- At the roll axis of a robot wrist, cables enter a thin turning tube. This piece guides the tube's end and leads the cables in.
- Datum: outer face of the fixed gear case, depth measured inward.
- Hole in the case: 19 mm. A lip seal fills it from 7.5 to 10.5 mm deep.
- Tube: 13 mm outside, 12 mm inside, ground; its end lies 4 mm deep. It turns ±210° at up to 280°/s.
- Cables: a greased bundle, 11.4 × 8 mm, which twists with the tube.
- No oil reaches this place, and the tube's sharp end must not touch the cables.
- Quantity: 300 a year.

The tube's surface moves at only about 32 mm/s, so a dry plastic bearing is enough, and acetal runs well on ground steel. It's turned from rod.

The guide bore is turned to 13.2 mm, 0.2 more than the tube, because the press fit closes it by about 0.107 mm, to 13.09 mm. That leaves about 0.09 mm of play, to hold the tube's end steady right beside the seal. A bore turned to 13.1 mm would close to 12.99 mm and pinch the 13 mm tube. Free turning still has to be tested. In front of it a lip closes to 11.9 mm, just under the tube's own 12 mm bore. The cables therefore slide over plastic and never meet the tube's edge. The lip stops 0.5 mm short of the tube.

From the lip the mouth opens to 16 mm at the face, for cables that arrive at a slant. The outside is 19.1 mm for a press fit in the 19 mm hole, and the length of 7.5 mm fills the room up to the seal.

CAD program (FreeCAD, mm):

```python
"""Loom bush."""

import math
import FreeCAD as App
import Part
from FreeCAD import Vector

EDGE = 0.3
LEAD = 0.5
TIGHT = 0.05
WRIST_TUBE_D = 13
WRIST_TUBE_BORE = 12
J4_SEAL = (WRIST_TUBE_D, 19, 3)


def broken(*corners):
    """A lathe profile of (radius, z) points; a third number is that corner's chamfer."""
    points = []
    for k, c in enumerate(corners):
        ends = (corners[k - 1], corners[(k + 1) % len(corners)]) if len(c) > 2 else ()
        points += [tuple(p + (q - p) * c[2] / math.dist(c[:2], end[:2]) for p, q in zip(c[:2], end)) for end in ends] or [c]
    return points


def half_section(profile):
    points = [Vector(r, 0, z) for r, z in profile]
    return Part.Face(Part.makePolygon(points + points[:1]))


LOOM_BUSH_L, LOOM_BUSH_LIP, LOOM_BUSH_PLAY = 7.5, 3.5, 0.2   # the bush's length; the depth at which its lip ends; how much wider than the tube its bore is turned, before the press fit closes it
LOOM_BUSH = broken((8, 0), ((J4_SEAL[1] + 2 * TIGHT) / 2, 0, EDGE), ((J4_SEAL[1] + 2 * TIGHT) / 2, LOOM_BUSH_L, LEAD), ((WRIST_TUBE_D + LOOM_BUSH_PLAY) / 2, LOOM_BUSH_L, LEAD), ((WRIST_TUBE_D + LOOM_BUSH_PLAY) / 2, LOOM_BUSH_LIP),
                   (WRIST_TUBE_BORE / 2 - 0.05, LOOM_BUSH_LIP, 0.2), (WRIST_TUBE_BORE / 2 - 0.05, LOOM_BUSH_LIP - 1), (6.6, 1))


def make_loom_bush():
    return half_section(LOOM_BUSH).revolve(Vector(0, 0, 0), Vector(0, 0, 1), 360)


result = make_loom_bush()
Part.show(result)
```
